- Holds the fixed bearing of a servo motor in its housing, so that rotor and shaft can't shift lengthwise.
- Bearing: 25 x 52 x 15 mm. Its outer ring stands 0.05 mm proud of the housing's face, and a shoulder backs its other side.
- Housing: a round aluminium boss of 76 mm about the bearing, with three M4 tapped holes, 10.5 mm deep, equally spaced on a 64 mm circle. M4x12 screws are used.
- The shaft turns at up to 4,000 rpm and is 31 mm across where it passes through the part. The bearing's inner ring turns with it and must not be touched.
- Load: about 100 N along the shaft, from 10 kg of rotor and shaft in any attitude. The preload spring at the other bearing pushes them away from the part, against the shoulder.
- Dry, inside the closed motor.
- 1,800 a year.

This is a flat ring that has to press on the outer ring and on nothing else. I laser cut it from 3 mm S235: there is no fit to machine, since the proud bearing sets the nip and the screws only have to pull the plate down.

The hole is 44 mm, so the plate covers the outer 4 mm of the bearing's radius. It stays 6.5 mm clear of the turning shaft. The outside is 74 mm, just inside the boss, which leaves 2.75 mm of metal outside each 4.5 mm screw hole.

The screws sit 6 mm outside the bearing's edge, so the plate bends over a very short lever, and 33 N a screw is little for an M4. With 3 mm of plate, an M4x12 has 9 mm in the aluminium housing, over twice its diameter.

All three holes are alike, and the plate is the same on both faces, so it can't be fitted the wrong way round.

The part in CadQuery (millimetres):

```python
"""Main retainer."""

import cadquery as cq

SHEET = 3
CLEAR = {4: 4.5, 5: 5.5, 6: 6.6, 8: 9, 10: 11, 12: 13.5, 16: 17.5, 20: 24}
BEARING = {6003: (17, 35, 10), 6004: (20, 42, 12), 6006: (30, 55, 13), 6009: (45, 75, 16), 6010: (50, 80, 16),
           6203: (17, 40, 12), 6205: (25, 52, 15), 6207: (35, 72, 17)}
RETAINER_SCREW = (4, 12)

outer = BEARING[6205][1]

result = (
    cq.Workplane("XY")
    .circle((outer + 22) / 2)
    .circle((outer - 8) / 2)
    .extrude(SHEET)
    .faces(">Z")
    .workplane(origin=(0, 0, SHEET))
    .polarArray(outer / 2 + 6, 30, 360, 3)
    .hole(CLEAR[RETAINER_SCREW[0]])
)
```
